A small housing on each gauge carriage of a paper stacker, where a cable chain ends and its leads spread out. This part is its fixed half. Datum: middle of the lower rear edge; x right, y to the rear, z up, in mm.

- Carriage lid below: M5 threads at x −32 and 2, y −68. Leads go down at x 28, y −28 through a bush for a 26 hole.
- Air valves on the front: M3 at x −22, z 28 and 112.
- Chain end behind, beneath a surface at z 167.5: two M5 screws from above at y 37 and 67, x 18 on one gauge and x 38 on the other. Leads enter at about z 146.
- A removable cover, 105 wide outside, encloses the front and takes two M3 screws at x ±35, y 16, from above.
- The chain weighs about 1 kg and moves at 300 mm/s.

One version must serve both gauges: 200 a year.

The three neighbours lie on three levels: lid below, valves on an upright face, chain behind and above. One strip with two bends joins them. Its foot runs 95 mm forward, its back stands up, and its top reaches 77 mm rearward over the chain's end.

The strip is 99 mm wide, which leaves 3 mm each side for the cover's sheet and its play. At 3 mm thick it carries a 1 kg chain easily and gives M3 screws six turns of thread, so valves and cover need no nuts.

An 88 × 20 mm slot at z 146 lets the leads in from the chain, and a 26 mm hole passes them down to the carriage.

The top has four chain holes, two for each position, so the same piece fits either gauge. It is S235, laser-cut and folded, with its threads tapped afterwards; 200 a year doesn't repay a stamping die.

The model, in FreeCAD:

```python
"""Junction base."""

import FreeCAD as App
import Part
from FreeCAD import Vector

UP, FRONT = Vector(0, 0, 1), Vector(0, -1, 0)


def row(first, pitch, count):
    return [first + k * pitch for k in range(count)]


def centred(pitch, count, middle=0):
    return row(middle - pitch * (count - 1) / 2, pitch, count)


def grid(xs, ys):
    return [(x, y) for x in xs for y in ys]


def pair(apart, middle=0):
    return centred(apart, 2, middle)


CLEARANCE = {3: 3.4, 4: 4.5, 5: 5.5, 6: 6.6, 8: 9, 10: 11, 12: 13.5, 16: 17.5}
LARGE_PORT = 26
CHAIN_W = 50
CHAIN_Y = -100
CHAIN_HITCH = 313
MODULE = 2
GAUGE_TEETH = 20
GAUGE_RACK = 24
GAUGE_RACK_Y = -130
GAUGE_DRIVE_Y = GAUGE_RACK_Y - GAUGE_RACK + MODULE - MODULE * GAUGE_TEETH / 2
GAUGE_X = 303
TRUCK_FRONT = -251
JUNCTION_W, JUNCTION_D, JUNCTION_H, JUNCTION_OFF, JUNCTION_T, JUNCTION_COVER_T = 105, 98, 172, -28, 3, 1.5
JUNCTION_Y = TRUCK_FRONT + 1 + JUNCTION_D
JUNCTION_PORT_Y = GAUGE_DRIVE_Y - 8
JUNCTION_FEET, JUNCTION_TOP_SCREWS, VALVE_SCREWS = [(-32, -68), (2, -68)], grid(pair(70), [16]), [(-22, 28), (-22, 112)]
THROUGH = 200


def on(z, points):
    return [Vector(x, y, z) for x, y in points]


def drill(part, d, places, way=UP):
    return part.cut([Part.makeCylinder(d / 2, 2 * THROUGH, p - way * THROUGH, way) for p in places])


def clear(part, m, places):
    return drill(part, CLEARANCE[m], places)


def slot(x, z, length, width):
    """An upright slot face in the XZ plane, its length along x."""
    r = width / 2
    h = length / 2 - r
    a, b = Vector(x - h, 0, z - r), Vector(x + h, 0, z - r)
    c, d = Vector(x + h, 0, z + r), Vector(x - h, 0, z + r)
    return Part.Face(Part.Wire([
        Part.LineSegment(a, b).toShape(),
        Part.Arc(b, Vector(x + h + r, 0, z), c).toShape(),
        Part.LineSegment(c, d).toShape(),
        Part.Arc(d, Vector(x - h - r, 0, z), a).toShape(),
    ]))


def folded(points, t, x, r=None):
    """The section of a sheet with square bends. The points follow one face; the metal lies to their left."""
    r = r or t
    face = [Vector(x, y, z) for y, z in points]
    ways = [(b - a).normalize() for a, b in zip(face, face[1:])]
    lefts = [Vector(0, -w.z, w.y) * t for w in ways]
    other = [face[0] + lefts[0]]
    other += [p + a + b for p, a, b in zip(face[1:], lefts, lefts[1:])]
    other.append(face[-1] + lefts[-1])

    face_r, other_r = [0], [0]
    for a, b in zip(ways, ways[1:]):
        inner_is_other = a.cross(b).x > 0
        face_r.append(r + t if inner_is_other else r)
        other_r.append(r if inner_is_other else r + t)
    face_r.append(0)
    other_r.append(0)

    corners = face + other[::-1]
    radii = face_r + other_r[::-1]
    edges = []
    last = corners[-1]
    for k, (p, radius) in enumerate(zip(corners, radii)):
        if not radius:
            edges.append(Part.LineSegment(last, p).toShape())
            last = p
            continue
        a = (corners[k - 1] - p).normalize()
        b = (corners[k + 1] - p).normalize()
        inward = a + b
        start, end = p + a * radius, p + b * radius
        middle = p + inward * (radius * (1 - 1 / inward.Length))
        edges.append(Part.LineSegment(last, start).toShape())
        edges.append(Part.Arc(start, middle, end).toShape())
        last = end
    return Part.Face(Part.Wire(edges))


top = JUNCTION_H - JUNCTION_COVER_T
half = JUNCTION_W / 2 - 3

# its top flange reaches back over the cable chain's end
profile = folded([(3 - JUNCTION_D, 0), (0, 0), (0, top - JUNCTION_T), (CHAIN_Y + CHAIN_W / 2 - JUNCTION_Y, top - JUNCTION_T)], JUNCTION_T, -half)
base = profile.extrude(Vector(2 * half, 0, 0))
base = clear(base, 5, on(JUNCTION_T, JUNCTION_FEET))
base = drill(base, LARGE_PORT, [Vector(-JUNCTION_OFF, JUNCTION_PORT_Y - JUNCTION_Y, 0)])

opening = slot(0, JUNCTION_H - 26, 88, 20).extrude(Vector(0, 10, 0))
base = base.cut(opening.translated(Vector(0, -5, 0)))

base = drill(base, 3, [Vector(x, 0, z) for x, z in VALVE_SCREWS], FRONT)
base = drill(base, 3, on(top, JUNCTION_TOP_SCREWS))
base = clear(base, 5, on(top, grid(pair(2 * (CHAIN_HITCH - GAUGE_X), -JUNCTION_OFF), pair(30, CHAIN_Y - JUNCTION_Y))))  # for the left or the right chain

result = base
Part.show(result)
```
